This part locks a plug-in supply in its bay and lets go under a thumb. Datum: x back from the front panel, y inward from the outside of the 1 mm side wall, z from the underside.

It is fixed inside the wall by 2 mm rivets at x 45.6, z 22 and x 60, z 18. The wall has two slots, x 6 to 16, at z 11.5-14.5 and 25.5-28.5. The bay's wall stands up to 0.7 mm off, and the edge to hook behind is at x 6.5. That edge must push the latch in by itself on insertion. The front panel's edge, y 6.3 at x 0, limits inward travel.

A plastic thumb pad 3.8 thick is moulded on the front end, from x -11.9 to -28.9, with its middle at y 6.4. The mains inlet beside it is centred on y 19.8, z 20, and takes a C13 plug up to 23 thick, which must pass the pad at rest. Release should take 5 to 20 N. A pull of 150 N on the locked unit must hold. We build 60,000 a year, and the latch sees indoor air only.

A single spring blade avoids a pivot and a separate spring. It is 0.8 thick and 16 high, and bends over the 42 mm behind the panel.

Two catches are bent out of its edges and stand 2.3 proud of the wall, so 1.6 engages at the worst play. Their front is square; the back is a ramp of about 25 degrees that the bay's edge rides up. They sink flush at about 12 N. At the stop the pad has 14.4 N on it, 66 mm from the first rivet, whose hole leaves the weakest section: 14.4 x 66 / 1.48 = 640 MPa. Annealed strip would stay bent, so I take stainless 420, blanked and formed soft in a progressive die, then hardened to a spring temper.

A locked pull puts 75 N on each rivet, 24 MPa in shear, and presses the blade against the wall.

Ahead of the panel the blade jogs inward by 5 mm to the pad's plane. It ends in a tang 13 wide with two 3 mm holes for the plastic to flow through.

The pad's inner face is at y 6.4 + 1.9 = 8.3, and the side of a 23 thick plug at 19.8 - 11.5 = 8.3 too. They touch, with nothing left for tolerances. The jog must shrink to 4.5 mm, which brings the pad's middle to y 5.9 and gives 0.5 of play.

CAD program (FreeCAD, mm):

```python
"""Latch."""

import FreeCAD as App
import Part
from FreeCAD import Vector

HEIGHT = 40
T = 1  # sheet
RIVET_HOLE = 2.1
LATCH_T, LATCH_R, LATCH_H, LATCH_Z, LATCH_END = 0.8, 1.2, 16, HEIGHT / 2, 65
LATCH_RIVETS = [(45.6, LATCH_Z + 2), (60, LATCH_Z - 2)]
CATCH_X, CATCH_FLAT, CATCH_L, CATCH_OUT = 7, 2.7, 8, 2.3
JOG_X, TANG_Y = -10.1, 6.4  # the jog is kept short for a C13 plug 23 thick, which still touches the pad
TANG_W, TANG_L, TANG_HOLE = 13, 14.5, 3
PAD_X = -11.9


def prism(points, direction):
    """Extrudes the outline through the points."""
    return Part.Face(Part.makePolygon(points + points[:1])).extrude(direction)


def round_corners(part, radius, *spots):
    """Rounds the sheet's corners nearest to the spots."""
    edges = [min(part.Edges, key=lambda e: e.CenterOfMass.distanceToPoint(Vector(*spot))) for spot in spots]
    return part.makeFillet(radius, edges)


def tang():
    """The latch's end inside the pad; the plastic keys through its two holes."""
    back = TANG_Y - LATCH_T / 2
    plate = Part.makeBox(TANG_L + 0.1, LATCH_T, TANG_W, Vector(PAD_X - TANG_L, back, LATCH_Z - TANG_W / 2))
    for z in (LATCH_Z - TANG_W / 4, LATCH_Z + TANG_W / 4):
        plate = plate.cut(
            Part.makeCylinder(TANG_HOLE / 2, LATCH_T + 2, Vector(PAD_X - TANG_L / 2, back - 1, z), Vector(0, 1, 0))
        )
    return plate


m, y = LATCH_T / 2, T + LATCH_T / 2
low, high = LATCH_Z - LATCH_H / 2, LATCH_Z + LATCH_H / 2

latch = prism(
    [
        Vector(PAD_X + 0.1, TANG_Y + m, low),
        Vector(JOG_X + m, TANG_Y + m, low),
        Vector(JOG_X + m, y + m, low),
        Vector(LATCH_END, y + m, low),
        Vector(LATCH_END, y - m, low),
        Vector(JOG_X - m, y - m, low),
        Vector(JOG_X - m, TANG_Y - m, low),
        Vector(PAD_X + 0.1, TANG_Y - m, low),
    ],
    Vector(0, 0, LATCH_H),
)
latch = round_corners(latch, LATCH_R, (JOG_X + m, y + m, LATCH_Z), (JOG_X - m, TANG_Y - m, LATCH_Z))
latch = round_corners(latch, LATCH_R + LATCH_T, (JOG_X + m, TANG_Y + m, LATCH_Z), (JOG_X - m, y - m, LATCH_Z))
latch = round_corners(latch, 2, (LATCH_END, y, low), (LATCH_END, y, high))
latch = latch.fuse(tang())

# two catches, bent out from the edges: a square face to the front, a ramp to the rear
catch_mid = CATCH_X + CATCH_L / 2
for edge, way in ((low, 1), (high, -1)):
    root = edge + way * (LATCH_T + LATCH_R + 0.5)
    inner = edge + way * LATCH_T
    notch = Part.makeBox(
        CATCH_L + 2 * 1.2, LATCH_T, abs(root - edge), Vector(CATCH_X - 1.2, y - m, min(edge, root))
    )
    catch = prism(
        [
            Vector(CATCH_X, y + m, root),
            Vector(CATCH_X, y + m, edge),
            Vector(CATCH_X, -CATCH_OUT, edge),
            Vector(CATCH_X, -CATCH_OUT, inner),
            Vector(CATCH_X, y - m, inner),
            Vector(CATCH_X, y - m, root),
        ],
        Vector(CATCH_L, 0, 0),
    )
    catch = round_corners(catch, LATCH_R, (catch_mid, y - m, inner))
    catch = round_corners(catch, LATCH_R + LATCH_T, (catch_mid, y + m, edge))
    latch = latch.cut(notch).fuse(catch)

ramp = prism(
    [
        Vector(CATCH_X + CATCH_FLAT, -CATCH_OUT, low),
        Vector(CATCH_X + CATCH_L, -CATCH_OUT, low),
        Vector(CATCH_X + CATCH_L, 0.2, low),
    ],
    Vector(0, 0, LATCH_H),
)
latch = latch.cut(ramp)
for x, z in LATCH_RIVETS:
    latch = latch.cut(Part.makeCylinder(RIVET_HOLE / 2, 2 * T, Vector(x, 0, z), Vector(0, 1, 0)))

result = latch.removeSplitter()
Part.show(result)
```
